This valve joins a burette to the titrant bottle or the cell, at up to 2 bar. You design the body; the rotating plug is fixed. Heights are in mm from the turret it stands on.

- Turret: 42 across, holes 17.5 before and behind the axis for 2.9 mm tapping screws with heads 5.5 across, and a motor shaft hole that must stay dry.
- Plug: taper 1 in 5, 8 across at 24, narrow end at 29, with a 1.5 passage from there to one side at 24. Its stem is 14 across from 12 to 17.6, with an O-ring, 11 x 2, at 14.8. It rises up to 1 mm as it wears.
- Below the plug: a spring 15 across, pushing up with 29 N, and a washer 20 across, top at 12.
- Tubes: 3 mm, in M6 fittings on flat floors 8.5 deep. Bottle left and cell right at 24; burette on top.
- Room: 45.6 across. The top fitting stands 12 high, and its tube bends from 61 up.

The liquid is methanol with iodine and sulphur dioxide. Plan for 1,000 a year.

The body is PTFE, for the iodine and sulphur dioxide, and turned, because the taper has to be true to seal. PTFE creeps, so the plug needs room to follow: the taper runs on to 30 mm, and the spring's bore goes 1 mm above the washer.

The side passages are 2 mm and the plug's is 1.5 mm. An error of 0.25 mm in height or angle therefore doesn't narrow the flow, though the full 1 mm of wear will.

The stem bore is 14.3 mm, which squeezes the O-ring by 0.35 mm, or 17%. A widened mouth leads the ring in. Titrant that passes the taper is stopped there and leaves by a 2 mm hole above the ring, on to the flange.

The body is 45 mm across and 42 mm high. Above a 3 mm flange it is milled to 26 mm across flats, which makes room for the two screw heads and still leaves at least 8.5 mm of wall beside the taper. A skirt reaches 1.5 mm down over the turret's edge, so that drips fall clear of the joint and the shaft hole.

The model, in CadQuery:

```python
"""Valve body. Cylinder on top, cell to the right, bottle to the left. What passes the taper weeps out above the stem's O-ring"""

import cadquery as cq

PORT_Z = 192
TURRET_R = 21
TURRET_Z = 168
VALVE_R = 22.5
VALVE_H = 42
VALVE_SCREW_Y = 17.5
VALVE_FLANGE = 3
VALVE_FLAT = 13
PASSAGE = 1.5
PORT_DEEP = 8.5
PORT_THREAD = 7


def spun(skin):
    """A round body from the (r, z) corners of its skin, bottom to top."""
    corners = [(0, skin[0][1])] + skin + [(0, skin[-1][1])]
    return cq.Workplane("XZ").polyline(corners).close().revolve(360, (0, 0), (0, 1))


VALVE_PORT, VALVE_SKIRT, SIDE_PASSAGE = PORT_Z - TURRET_Z, 1.5, 2
VALVE_BODY = [(VALVE_R, -VALVE_SKIRT), (VALVE_R, VALVE_H - 0.5), (VALVE_R - 0.5, VALVE_H)]
VALVE_SPRING, VALVE_WASHER = (15, 1.6, 10, 13), (20, 10.5, 2)  # outside, wire, fitted and free length: 29 N
STEM_Z = VALVE_SPRING[2] + VALVE_WASHER[2]
STEM_R = 7
CONE_Z, CONE_TOP, CONE_WEAR = 19, 30, 1


def cone(z):
    """A point on the valve's taper, 1 in 5."""
    return 4 + (VALVE_PORT - z) / 10, z


VALVE_BORE = [
    (TURRET_R + 0.2, -VALVE_SKIRT),
    (TURRET_R + 0.2, 0),
    (10.25, 0),
    (10.25, STEM_Z + CONE_WEAR),
    (STEM_R + 0.55, STEM_Z + CONE_WEAR),
    (STEM_R + 0.15, STEM_Z + CONE_WEAR + 0.8),
    (STEM_R + 0.15, CONE_Z),
    cone(CONE_Z),
    cone(CONE_TOP),
]


def port(plane, deep, passage=PASSAGE):
    """M6 flat-floor port from the plane downward, and its passage."""
    face = cq.Workplane(plane)
    thread = face.circle(6 / 2).extrude(-PORT_THREAD)
    core = face.circle(5 / 2).extrude(-PORT_DEEP)
    return thread.union(core).union(face.circle(passage / 2).extrude(-deep))


TOP_PORT = cq.Plane((0, 0, VALVE_H), (1, 0, 0), (0, 0, 1))
SIDE_PORTS = [cq.Plane((s * VALVE_R, 0, VALVE_PORT), (0, 1, 0), (s, 0, 0)) for s in (1, -1)]

flats = (
    cq.Workplane("XY", origin=(0, 0, VALVE_FLANGE))
    .pushPoints([(0, s * (VALVE_FLAT + VALVE_R) / 2) for s in (-1, 1)])
    .rect(2 * VALVE_R, VALVE_R - VALVE_FLAT)
    .extrude(VALVE_H - VALVE_FLANGE)
)
screws = (
    cq.Workplane("XY")
    .pushPoints([(0, s * VALVE_SCREW_Y) for s in (-1, 1)])
    .circle(3.4 / 2)
    .extrude(VALVE_FLANGE)
)
weep = cq.Workplane("XZ", origin=(-5.5, 0, CONE_Z - 1.2)).circle(2 / 2).extrude(VALVE_R)

body = spun(VALVE_BODY).cut(spun(VALVE_BORE)).cut(flats)
body = body.cut(port(TOP_PORT, VALVE_H - CONE_TOP + 1))
for side in SIDE_PORTS:
    body = body.cut(port(side, VALVE_R - 3, SIDE_PASSAGE))

result = body.cut(screws).cut(weep)
```
